Cables run through the middle of a robot joint, past a motor shaft spinning at 3,000 rpm. Design the tube that keeps them off it.

The tube is carried by the joint's output flange and turns with it. Take the flange's gear-side face as zero. The flange has a seat Ø18.8 and 20 mm deep above that face, ending at a small ledge. Below the face, the gear's input, the motor shaft and the encoder ring on the shaft's end spin round a 20 mm bore, from 6.7 to 102.7 mm down. A fixed circuit board with a 21 mm hole starts at 104 mm.

Four cables of 3 to 3.6 mm pass through, and their plugs are threaded lengthwise, so the bore should be as wide as possible. A rubber guard is pushed into the lower mouth. The tube carries no load beyond the cables' rubbing, but it must never touch the shaft. We need 800 a year.

The tube is supported at one end only, so clearance at the far end decides its size. I use drawn 6061-T6 tube, 19 mm outside and 16 inside. That leaves 0.5 mm to the shaft all round and a 1.5 mm wall.

The upper 20.3 mm is turned to 18.74 mm and bonded into the flange. The turned end matters because drawn tube is not true enough to set the angle. With 0.06 mm of play over 20 mm of seat, the tube can lean by 0.06 / 20 × 113.5 = 0.34 mm at its tip, which still clears the shaft.

The end is faced and lightly chamfered to sit on the flange's ledge. The other end stops 103.5 mm below the flange's face: 0.8 mm past the encoder ring on the shaft's end, so the cables never meet the spinning edge, and 0.5 mm short of the board.

The part in build123d (millimetres):

```python
"""Cable tube 25. The flange's gear-side face is at z = 33, and the bonded end points up."""

from types import SimpleNamespace as Sizes
from build123d import *

RATIO = 100
GEAR_EFFICIENCY = 0.7
BOND = 0.06  # room for retaining compound
LARGE_BOARD = Sizes(name="large", d=74, hole=21, pillars="large", circle=66, pillar_angles=(0, 138, 222), motor=(31.7, 180), phase_pitch=6, phase_d=2.6, motor_plug_h=17.6,
                    brake=(32.6, 40), inlet=(17.5, 7, 0), inlet_tie=(24, 7), outlet=(22, 330), outlet_tie=6.5, power_in=(0, 24.5, 0), power_out=(-1.5, -24.5, 180),
                    tube={"trunk": (-1.5, 2.4), "lan": (2.5, 3.5), "red": (-1.5, -4), "black": (-1.5, -1)},
                    bridge=Sizes(front=19, width=52, span=25, screw_angles=(152, 208), pad=(7, 36)))
PILLARS = {"large": Sizes(screw=3, length=20, stud=5, board_screw=6), "small": Sizes(screw=2.5, length=15, stud=4, board_screw=5), "short": Sizes(screw=2.5, length=5, stud=4, board_screw=5)}
READER_H = 0.9
LARGE = Sizes(name="large", journal=25, bore=20, flats=23, bearing="6805", bearing_d=37, bearing_w=7, lip=1.5, plate=4, tube_d=19, tube_bore=16, boss=25,
              magnet_d=36, pole=1.5, reading_gap=0.4, cam_hub=34, set_on_flats=True, seal_d=32, seal_w=4, washer_bore=31, washer_t=0.5, washer_free=2.4, preload=165)
BOSS_H = 4
TUBE_SKIM = 0.2
GUARD_LIP = 1
WASHER_ROOM = 1.2
ENCODER_LIP = 0.6


def module(kit, board, **sizes):
    """The sizes of one joint module, and the levels of its stack."""
    s = Sizes(**vars(kit), **sizes, kit=kit, board=board, pillar=PILLARS[board.pillars])
    s.rated = min(int(s.motor * RATIO * GEAR_EFFICIENCY), s.average)  # what the motor gives, or the gear bears on average
    s.flat = s.race_d == s.hub_d
    s.spigot_d, s.tube_seat, s.cup = s.stator_d + 3, s.tube_d - TUBE_SKIM, s.size * 1.25
    s.plate_z = -s.spigot - s.plate
    s.web_z = s.plate_z - s.stator_l - 1
    s.iron_z = (s.plate_z + s.web_z - s.iron_l) / 2
    s.front_bearing_z = -s.spigot - s.lip - s.bearing_w
    s.rear_bearing_z = s.web_z - s.bearing_w
    s.hub_end = s.rear_bearing_z - WASHER_ROOM - s.lip
    s.back_z = s.web_z - s.web
    s.brake_z = s.back_z - s.brake_h
    s.cam_z = 0.5 - s.spigot
    s.cam_top = s.cam_z + s.cam
    s.cam_screw_z, s.shaft_top = s.cam_top + 1.8, s.cam_top + 3.5
    s.board_z = s.back_z - s.pillar.length
    s.encoder_z = s.board_z + READER_H + s.reading_gap
    s.shaft_end = s.encoder_z + ENCODER_LIP
    s.tube_root = s.face - (BOSS_H if s.flat else 0)
    s.tube_top, s.tube_end = s.tube_root + s.tube_bond, s.board_z + GUARD_LIP / 2
    return s


S25 = module(LARGE, LARGE_BOARD, size=25, radius=59, flange_d=110, circle=102, bolts=12, bolt=4, seat_d=94, body_d=93, race_d=78, hub_d=74,
             face=33, floor=22, race_top=20, rollers=12, spigot=9, cam=9, out_circle=50, out_bolts=12, out_bolt=5, out_screw=14, tube_bond=20,
             stator_d=85, stator_bore=52, stator_l=31, iron_l=18, web=6, brake_d=58, brake_h=14, brake_circle=52, brake_screw=(3, 16), brake_grip=10.5,
             motor=1.8, average=140, peak=200, tilt=230, brake=(1.5, 6), grams=(640, 540, 210, 560, 180, 150, 8))


def section(points, at=Location()):
    """A half section (radius, z), to be revolved about the z of a frame."""
    with BuildSketch(Plane(at * Plane.XZ.location)) as sketch:
        Polygon(*points, align=None)
    return sketch.sketch


def tube_section(s):
    """Drawn tube; its bonded end is turned and faced, so that it stands true in the motor shaft."""
    spigot, root = (s.tube_seat - BOND) / 2, s.tube_root - 0.3
    return [(s.tube_bore / 2, s.tube_end), (s.tube_d / 2, s.tube_end), (s.tube_d / 2, root - 0.5), (spigot, root), (spigot, s.tube_top - 0.15),
            (spigot - 0.15, s.tube_top), (s.tube_bore / 2, s.tube_top)]


s = S25

with BuildPart() as tube:
    revolve(section(tube_section(s)), Axis.Z)

result = tube.part
```
